A breaker's closing spring is wound up through a ratchet, and once it is charged a fixed post must lift the driving pawl out of the teeth by its tail. The post stands in a 10.2 mm hole of a 4 mm steel plate, 84 mm from the ratchet's shaft, and has to meet the tail 71 mm from that shaft; counted from the plate's outer face, a gear of 74 mm tip radius turns between 4 and 19 mm, the pawl between 53.9 and 59.9 mm, and a flywheel of 75 mm radius begins at 60 mm. The pawl no longer drives at that moment, so only its return spring, (43.2 - 31) x 0.55 = 7 N, holds it in; the post is fitted with the gear already in place, works indoors, and is needed 2,000 times a year.

Two diameters answer two neighbours. To meet the tail at 71 mm, the head needs a radius of 84 - 71 = 13 mm, but at that size it would cut into the gear's teeth. The stem beside the gear is therefore only 16 mm thick and passes the teeth with 84 - 8 - 74 = 2 mm to spare.

The 26 mm head starts 53 mm from the plate and is 6 mm thick. It covers 5.1 mm of the pawl's thickness and stays 1 mm short of the flywheel, whose rim it overlaps.

An M10 stud goes through the plate to a nut. A bar in a 6 mm cross hole tightens the post; the hole is 36 mm up, beyond the gear, so the bar can turn without striking the teeth.

The post is turned in one piece from C45 bar and zinc-plated. The tail presses lightly and slides over the head once a charge, so I leave it unhardened.

The part in FreeCAD (millimetres):

```python
"""Lifter post. Stands on the right mechanism plate, outside the gear; its head lies in the pawl's plane."""

import math
import FreeCAD as App
import Part
from FreeCAD import Vector

DOOR_X = 7
BUTTON_X = (DOOR_X - 50, DOOR_X + 50)
CASE_T = 4
MECH_X = {-1: BUTTON_X[0] - 13, 1: BUTTON_X[1] + 13}  # inner faces of the mechanism plates
POST_R = 8
CLOSING_POST_R = 11
CRANK_POST_R = 13
TOMMY_D = {POST_R: 6, CLOSING_POST_R: 8, CRANK_POST_R: 8}
RATCHET_X = 127.8
RATCHET_W = 6
LIFTER_D = 26
PITCH = {3: 0.5, 4: 0.7, 5: 0.8, 6: 1, 8: 1.25, 10: 1.5, 12: 1.75, 16: 2}


def stud_end(d, shoulder, tip):
    """The profile of a threaded end, from the relief at its shoulder to the axis."""
    pitch, way = PITCH[d], math.copysign(1, tip - shoulder)
    root = d / 2 - 0.8 * pitch
    return [(root, shoulder), (root, shoulder + way * 2 * pitch), (d / 2, shoulder + way * 2 * pitch), (d / 2, tip - way * 0.8 * pitch), (root, tip), (0, tip)]


def turned(profile):
    """Revolves a profile of (radius, place along the axis)."""
    points = [Vector(radius, 0, z) for radius, z in profile]
    face = Part.Face(Part.makePolygon(points + points[:1]))
    return face.revolve(Vector(0, 0, 0), Vector(0, 0, 1), 360)


head, r = RATCHET_X - MECH_X[1] - CASE_T - 0.8, LIFTER_D / 2
post = turned([*stud_end(10, 0, -14)[::-1], (POST_R, 0), (POST_R, head), (r, head), (r, head + RATCHET_W), (0, head + RATCHET_W)])
post = post.cut(Part.makeCylinder(TOMMY_D[POST_R] / 2, 2 * POST_R + 2, Vector(0, -POST_R - 1, 36), Vector(0, 1, 0)))

result = post
Part.show(result)
```
